- This part closes the lower end of a body-worn strut, turns on the leg below and anchors the elastic that lifts the arm.
- Datum: its lower face, on the strut's axis.
- Below: a flanged bush, 10 outside, 4.5 deep above its 15 mm flange. The journal in it, with a snap ring 8.8 across, reaches 6.5 above the datum.
- Through it: a 6 mm rod that must not touch.
- Above: a 10 mm tube, with a 2.7 mm hole in its front, 4.5 from its end, for turning it to the right angle.
- Behind: an M6 swing bolt, its eye 24 from the axis and its tip 4 from it.
- The elastic pulls up to 110 N, from along the strut to 23 degrees backward.
- Sweat and rain. 600 a year.

Three things share one short axis here: bush, swing bolt and tube. I stack them. The bush's seat is 10 across and 7 deep, so it also houses the journal's end and the snap ring. The tube's socket is 10.1 across and 9 deep from the top. Between them 7 mm of solid remain, and the M6 hole sits there at 10.5. That makes the collar 23 high.

The diameter is 20. The swing bolt then gets about 6 mm of thread, and an M4 × 6 dog-point screw in front lies just below the surface while its point stands in the tube's hole. It locks the tube and sets the eye's direction.

The pull at 24 mm off the axis gives 110 × 0.024 = 2.6 N m, which the socket passes to the tube. The swing bolt's short thread starts 14 mm from the eye and carries 110 × 0.014 = 1.5 N m there, so I choose 7075-T6. Everything but the two cross holes is round: it is turned from both ends, tapped in a jig and anodised. The 6.5 bore clears the rod.

The part in CadQuery (millimetres):

```python
"""Anchor collar. Takes the tube above and the swivel's bush below; the set screw is in front, the elastic's eye behind."""

import cadquery as cq

EDGE = 0.5  # broken edges and lead-ins
SOCKET_D = 10.1
COLLAR_D = 20
COLLAR_H = 23
COLLAR_BORE = 6.5
COLLAR_SOCKET = 9
COLLAR_SEAT = 7
COLLAR_EYE_Z = 10.5
COLLAR_SET = 4
EYE_THREAD = 6
COLLAR_HOLES = ((180, COLLAR_EYE_Z, EYE_THREAD), (0, COLLAR_H - COLLAR_SOCKET / 2, COLLAR_SET))  # angle, height, thread
LEG_BUSH_OUTSIDE = 10

collar = (
    cq.Workplane("XY")
    .circle(COLLAR_D / 2)
    .circle(COLLAR_BORE / 2)
    .extrude(COLLAR_H)
    .faces("<Z")
    .workplane()
    .hole(LEG_BUSH_OUTSIDE, COLLAR_SEAT)
    .faces(">Z")
    .workplane()
    .hole(SOCKET_D, COLLAR_SOCKET)
    .faces("<Z or >Z")
    .edges()
    .chamfer(EDGE)
)
for angle, z, thread in COLLAR_HOLES:
    drill = cq.Workplane("YZ", origin=(0, 0, z)).circle(thread / 2).extrude(COLLAR_D)
    collar = collar.cut(drill.rotate((0, 0, 0), (0, 0, 1), angle))

result = collar
```
